- Job: the fixed backbone of a linear axis. It carries two guide rails and a rack, and spans 1,000 mm between end supports.
- Datum: middle of the underside. Sizes run up and across.
- Top rail: 20 mm wide, 1,000 mm long, base 180 mm up, centred 22.5 mm toward the drive side.
- Side rail: the same size, on the far side, base plane 45 mm across, centred 67.5 mm up.
- Rack: back plane 45 mm across on the drive side, centred 112.5 mm up.
- Rails, rack and the user's accessories are held by slot-10 sliding nuts on a 45 mm grid. A nut has a 9.6 mm neck, shoulders 6 mm below the face, and a body 19.5 mm wide down to 9 mm deep, which tapers to 12.5 mm wide at its bottom, 12.5 mm deep.
- Frames may also hold the ends, by M12 screws on the same grid.
- Load: 1.2 kN at mid-span, with at most 0.1 mm of sag.
- Mass at most 14 kg. Longer versions will follow.
- Indoor use; 200 a year.

Rails and rack need long, straight seats with nuts at any station. An extruded section gives all of them at once, and a longer version is only a longer cut. It is 6063-T6, sawn to 1,000 mm.

The outline is 90 x 180 mm, standing on its narrow face. Twelve slots follow the 45 mm grid: 10 mm open, 20.8 mm wide inside and 14 mm deep (13.7 mm in the middle, where the wall of a screw channel rises into the floor), with lips 6 mm deep for the nut's shoulders. Three 32 mm round cells with 2.4 mm walls tie the faces together down the middle. Eight fluted channels with a 10.2 mm core take M12 threads at the ends.

Only about 28% of the rectangle is metal, some 12 kg. Spread evenly, that gives about 12 million mm⁴, and 1.2 kN at mid-span bends it by 0.03 mm. The limit is 0.1 mm. Shallow reliefs, 18 mm wide, run between neighbouring slots.

CAD program (FreeCAD, mm):

```python
"""Beam. The origin is its centre, 90 mm above the middle of the underside; z runs up and y along the beam."""

import FreeCAD as App
import Part
from FreeCAD import Vector

BEAM_WIDTH, BEAM_HEIGHT, BEAM_LENGTH, BEAM_CORNER = 90, 180, 1000, 3
GRID = 45
SLOT_OPEN, SLOT_WIDTH, SLOT_FLOOR, SLOT_DEPTH = 10, 20.8, 12, 14
MOUTH_WIDTH, MOUTH_DEPTH = 12, 1
LIP_DEPTH, LIP_WIDTH, LIP_ROOT = 6, 3.2, 4
RELIEF_WIDTH, RELIEF_DEPTH = 18, 0.8
CHANNEL_CORE, CHANNEL_BOSS = 10.2, 17.6  # core size of M12
FLUTES, FLUTE_WIDTH, FLUTE_CIRCLE = 8, 2.2, 13.4
CELL_BORE, CELL_WALL, CELL_CORNER = 32, 2.4, 2.5
NOTCH_WIDTH, NOTCH_DEPTH = 3, 0.9
SIDE_CELL_SKIN, SIDE_CELL_NECK, SIDE_CELL_KNEE, SIDE_CELL_WIDTH = 3.6, 18.6, 10.6, 28.2
HOLLOW_SIZE, HOLLOW_WALL = 7, 2
DIE_RADIUS = 0.4

Z_AXIS = Vector(0, 0, 1)


def row(count, pitch):
    """Evenly spaced stations, centred on 0."""
    return [(k - (count - 1) / 2) * pitch for k in range(count)]


def grid(x_pitch, y_pitch, columns, rows):
    """Points of a grid, centred on the origin."""
    return [Vector(x, y, 0) for x in row(columns, x_pitch) for y in row(rows, y_pitch)]


def both_sides(half):
    """An outline that is symmetric about the vertical axis, counter-clockwise from its right half."""
    return [*half, *[(-u, v) for u, v in reversed(half)]]


def prism(outline):
    """A polygon in XY, extruded over the length of the beam."""
    points = [Vector(u, v, 0) for u, v in outline]
    return Part.Face(Part.makePolygon(points + points[:1])).extrude(Vector(0, 0, BEAM_LENGTH))


def round_corners(shape, radius, chosen=lambda p: True):
    """Fillet the lengthwise edges whose centres are chosen."""
    edges = [e for e in shape.Edges if e.BoundBox.ZLength > BEAM_LENGTH / 2 and chosen(e.CenterOfMass)]
    return shape.makeFillet(radius, edges)


def rounded_bar(width, height, radius):
    """A rectangular bar with rounded corners, centred on the z axis."""
    bar = Part.makeBox(width, height, BEAM_LENGTH, Vector(-width / 2, -height / 2, 0))
    return round_corners(bar, radius)


def make_slot():
    """A T-slot with hooked lips, below a face that lies on the horizontal axis."""
    hook = SLOT_OPEN / 2 + LIP_WIDTH
    knee = SLOT_DEPTH - (SLOT_WIDTH - SLOT_FLOOR) / 2
    slot = prism(both_sides([(SLOT_FLOOR / 2, -SLOT_DEPTH), (SLOT_WIDTH / 2, -knee), (SLOT_WIDTH / 2, -LIP_ROOT), (hook, -LIP_ROOT), (hook, -LIP_DEPTH),
                             (SLOT_OPEN / 2, -LIP_DEPTH), (SLOT_OPEN / 2, -MOUTH_DEPTH), (MOUTH_WIDTH / 2, -MOUTH_DEPTH), (MOUTH_WIDTH / 2, 1)]))
    slot = round_corners(slot, CELL_CORNER, lambda p: p.y < -LIP_DEPTH - 1)
    return round_corners(slot, DIE_RADIUS, lambda p: -LIP_DEPTH - 1 < p.y < 0)


def make_side_cell():
    """The cell between two slots, and the relief in the face over it."""
    shoulder = SIDE_CELL_KNEE + (SIDE_CELL_WIDTH - SIDE_CELL_NECK) / 2
    cell = prism(both_sides([(SIDE_CELL_WIDTH / 2, -GRID), (SIDE_CELL_WIDTH / 2, -shoulder), (SIDE_CELL_NECK / 2, -SIDE_CELL_KNEE), (SIDE_CELL_NECK / 2, -SIDE_CELL_SKIN)]))
    cell = cell.cut(Part.makeCylinder(CELL_BORE / 2 + CELL_WALL, BEAM_LENGTH, Vector(0, -GRID, 0)))
    cell = round_corners(cell, CELL_CORNER)
    relief = rounded_bar(RELIEF_WIDTH, 2 * RELIEF_DEPTH, DIE_RADIUS)
    return Part.makeCompound([cell, relief])


def make_waist_cell():
    """The cell between two round ones."""
    cell = Part.makeBox(SIDE_CELL_WIDTH, GRID, BEAM_LENGTH, Vector(-SIDE_CELL_WIDTH / 2, -GRID / 2, 0))
    cell = cell.cut([Part.makeCylinder(CELL_BORE / 2 + CELL_WALL, BEAM_LENGTH, p) for p in grid(0, GRID, 1, 2)])
    return round_corners(cell, CELL_CORNER)


def make_fluted_hole(bore, flutes, width, circle):
    """A round hole with evenly spaced flutes."""
    # each bar makes two opposite flutes
    bar = rounded_bar(circle, width, DIE_RADIUS)
    bars = [bar.rotated(Vector(), Z_AXIS, k * 360 / flutes) for k in range(flutes // 2)]
    hole = Part.makeCylinder(bore / 2, BEAM_LENGTH).multiFuse(bars).removeSplitter()
    return hole.rotated(Vector(), Z_AXIS, 180 / flutes)


def round_the_beam(across, up):
    """Places on all four faces, looking outward: stations across the narrow faces and up the tall ones."""
    return [App.Placement(Vector(), App.Rotation(Z_AXIS, turn)) * App.Placement(Vector(u, out / 2, 0), App.Rotation())
            for turn, out, stations in ((0, BEAM_HEIGHT, across), (180, BEAM_HEIGHT, across), (90, BEAM_WIDTH, up), (270, BEAM_WIDTH, up)) for u in stations]


def make_beam():
    """The beam, standing on the XY plane."""
    columns, rows = BEAM_WIDTH // GRID, BEAM_HEIGHT // GRID
    slot, side_cell, waist_cell = make_slot(), make_side_cell(), make_waist_cell()
    round_cell = make_fluted_hole(CELL_BORE, 4, NOTCH_WIDTH, CELL_BORE + 2 * NOTCH_DEPTH)
    channel = make_fluted_hole(CHANNEL_CORE, FLUTES, FLUTE_WIDTH, FLUTE_CIRCLE)

    cells = [slot.transformed(place.toMatrix()) for place in round_the_beam(row(columns, GRID), row(rows, GRID))]
    cells += [side_cell.transformed(place.toMatrix()) for place in round_the_beam(row(columns - 1, GRID), row(rows - 1, GRID))]
    cells += [waist_cell.translated(p) for p in grid(0, GRID, 1, rows - 2)]

    # the channel bosses bulge into the slots and cells; their seams are turned away from them
    boss = Part.makeCylinder(CHANNEL_BOSS / 2, BEAM_LENGTH).rotated(Vector(), Z_AXIS, 45)
    bosses = [boss.translated(p) for p in grid(GRID, GRID, columns, rows)]
    voids = [cell.cut(bosses) for cell in cells]

    voids += [round_cell.translated(p) for p in grid(0, GRID, 1, rows - 1)]
    voids += [channel.translated(p) for p in grid(GRID, GRID, columns, rows)]
    hollow = rounded_bar(HOLLOW_SIZE, HOLLOW_SIZE, BEAM_CORNER - HOLLOW_WALL)
    voids += [hollow.translated(p) for p in grid(BEAM_WIDTH - 2 * HOLLOW_WALL - HOLLOW_SIZE, BEAM_HEIGHT - 2 * HOLLOW_WALL - HOLLOW_SIZE, 2, 2)]
    return rounded_bar(BEAM_WIDTH, BEAM_HEIGHT, BEAM_CORNER).cut(voids)


beam = make_beam()
# lay it along y
lay = App.Placement(Vector(0, BEAM_LENGTH / 2, 0), App.Rotation(Vector(1, 0, 0), 90))

result = beam.transformed(lay.toMatrix())
Part.show(result)
```
